Each gripper finger has a forked link whose two legs hang on short pivots, one at either side of a housing lobe. Measured inward from a leg's outer face, the leg is 6.5 mm thick with a 6 mm bore. An acetal bush with a 6 mm bore starts 0.15 mm beyond the leg and ends at 14.5 mm. A gear sector sweeps past further in, behind a slot wall at 18.5 mm, so no pivot can run straight through. The pivot must stay fixed in the leg, rock in the bush through 53 degrees, and come out from the outside for repair. It carries 115 N sideways. Splashes occur. The yearly need is 2,400.

Held at one end and running at the other, this pin needs two diameters. The outer 6.2 mm is 6.024 mm across, a press fit in the leg's 6 mm bore. The rest is 5.98 mm and turns freely in the bush. A short cone between them starts the press.

The length is 14.5 mm, flush with the bush's inner end, so the whole bearing is used and the sector stays clear. The load acts about 4 mm from the leg: 115 × 4.1 / (π × 5.98³ / 32) = 22 MPa, which is easy for 303 stainless.

Nothing can push the pin out from inside. I therefore tap its outer end M2.5, 5 mm deep, for a puller.

It is turned and tapped with grinding stock, and both diameters are then ground in one plunge, which keeps them in line.

The part in CadQuery (millimetres):

```python
"""Stub pin. A puller screws into its centre hole."""

import math
import cadquery as cq

LEAD_IN = 0.3
TAP_DRILL = {2: 1.6, 2.5: 2.05, 3: 2.5, 4: 3.3, 16: 14.5, 18: 17}
PITCH = {2: 0.4, 2.5: 0.45, 3: 0.5, 4: 0.7, 12: 1.5, 16: 1.5, 18: 1}
TAP_RUN_OUT = 3  # pitches of plain hole under a thread
PIVOT_D = 6
PIVOT_PLAY = 0.02
LINK_W, FORK_GAP = 47, 34
STUB_L, STUB_PRESS, PULLER_D, PULLER_THREAD = 14.5, 0.024, 2.5, 5


def revolved(points):
    """A body of revolution about z, from (radius, z) corners."""
    return cq.Workplane("XZ").polyline(points).close().revolve(360, (0, 0, 0), (0, 1, 0))


def blind_hole(d, depth, drill=None, run_out=0.0, point=140):
    """The room of a hole from z = 0 down, with the drill's run-out and point."""
    r, end = (drill or d) / 2, depth + run_out
    step = [(r, -depth), (r, -end)] if drill else []
    return revolved([(0, 0), (d / 2, 0), (d / 2, -depth), *step, (0, -end - r / math.tan(math.radians(point / 2)))])


def tapped_hole(d, depth):
    return blind_hole(d, depth, TAP_DRILL[d], TAP_RUN_OUT * PITCH[d])


def stub_profile():
    """From the tip that runs in the bush to the end that is pressed into the link, at z = 0."""
    run, head, leg = (PIVOT_D - PIVOT_PLAY) / 2, (PIVOT_D + STUB_PRESS) / 2, (LINK_W - FORK_GAP) / 2
    return [(run - LEAD_IN, -STUB_L), (run, LEAD_IN - STUB_L), (run, -leg), (head, LEAD_IN - leg), (head, -LEAD_IN), (head - LEAD_IN, 0)]


pin = revolved([(0, -STUB_L), *stub_profile(), (0, 0)])
pin = pin.cut(tapped_hole(PULLER_D, PULLER_THREAD))

result = pin
```
